Four uprights hold the end shells and top cover of a low warehouse vehicle, two at each end. We need 1,200 a year.

Heights are from the underside of the steel floor plate, depths inward from the shell's inner face.
- The post joins the edge of the floor plate, which is 7.94 mm thick and part of a welded steel frame. It stands there in a notch 26.3 mm wide, whose back is 6.35 mm deep.
- The shell lies flat against the post. M5 screws enter square to it at heights 15 and 237 mm, on the post's centreline. The lower one also holds the bumper.
- The cover rests on the post at height 258.4 mm, with a vertical M5 screw 28.5 mm deep.
- An electrics tray begins 50 mm deep.
- A person may push with 100 N at the upper shell screw.
- Dry indoor use. The screws are undone for service from outside, with no access behind.

One strip can do both jobs: its upright face backs the shell, and its top, folded inward, carries the cover. It is laser-cut from 6.35 mm S235, folded once and welded to the floor plate.

Nobody can hold a nut behind it, so the strip itself is tapped M5. Its thickness gives nearly eight turns of 0.8 mm pitch.

The strip is 26 mm wide. The push bends it most at the lower screw hole, where 21 mm of width is left: 100 N x 222 mm / 141 mm³ = 157 MPa, below the steel's 235.

The inside bend radius is 8 mm, so the flange is flat from 14.4 mm inward and the cover's hole at 28.5 mm lies clear of the bend. The flange ends at 38 mm, 12 mm short of the tray. The strip is cut without holes. They are drilled to 4.2 mm and tapped after welding, through a jig set on the floor plate, so weld distortion does not shift them.

CAD program (OpenSCAD, mm):

```openscad
// End post. z = 0 is the ground, 25 below the floor plate's underside; x = 0 is the shell's inner face, and -x is inward.

$fn = 96;
eps = 0.01;

T_SKIN = 1.52;
T_WEB = 6.35;
T_POST = T_WEB;
GROUND = 25;
LOW_SCREW_Z = 40;
BAND_SCREW_Z = 262;
COVER_TOP = 290;
COVER_T = 3.6;
COVER_SCREW_IN = 30;
DIMPLE = 3;
WEB_BEND_R = 8;
POST_W = 26;
POST_FLANGE = 38;
Z_POST = COVER_TOP - DIMPLE - COVER_T;
SCREW_D = 5;

function arc(centre, r, from, to, steps = $fn / 4) =
    [for (i = [0 : steps])
        let (a = from + (to - from) * i / steps)
        centre + r * [cos(a), sin(a)]];

// The section of sheet whose outer face runs up x = 0 and then inward along the top.
module bent_strip(bottom, top, flange, t, radius) {
    centre = [-(radius + t), top - (radius + t)];
    polygon(concat(
        [[0, bottom]],
        arc(centre, radius + t, 0, 90),
        [[-flange, top], [-flange, top - t]],
        arc(centre, radius, 90, 0),
        [[-t, bottom]]
    ));
}

// One hole, from the origin along +z.
module hole_shape(d, depth) {
    translate([0, 0, -eps])
        cylinder(d = d, h = depth + 2 * eps);
}

module post_holes() {
    for (z = [LOW_SCREW_Z, BAND_SCREW_Z])
        translate([0, 0, z])
            rotate([0, -90, 0])
                hole_shape(SCREW_D, T_POST);

    translate([T_SKIN - COVER_SCREW_IN, 0, Z_POST])
        rotate([180, 0, 0])
            hole_shape(SCREW_D, T_POST);
}

difference() {
    rotate([90, 0, 0])
        linear_extrude(height = POST_W, center = true)
            bent_strip(GROUND, Z_POST, POST_FLANGE, T_POST, WEB_BEND_R);
    post_holes();
}
```
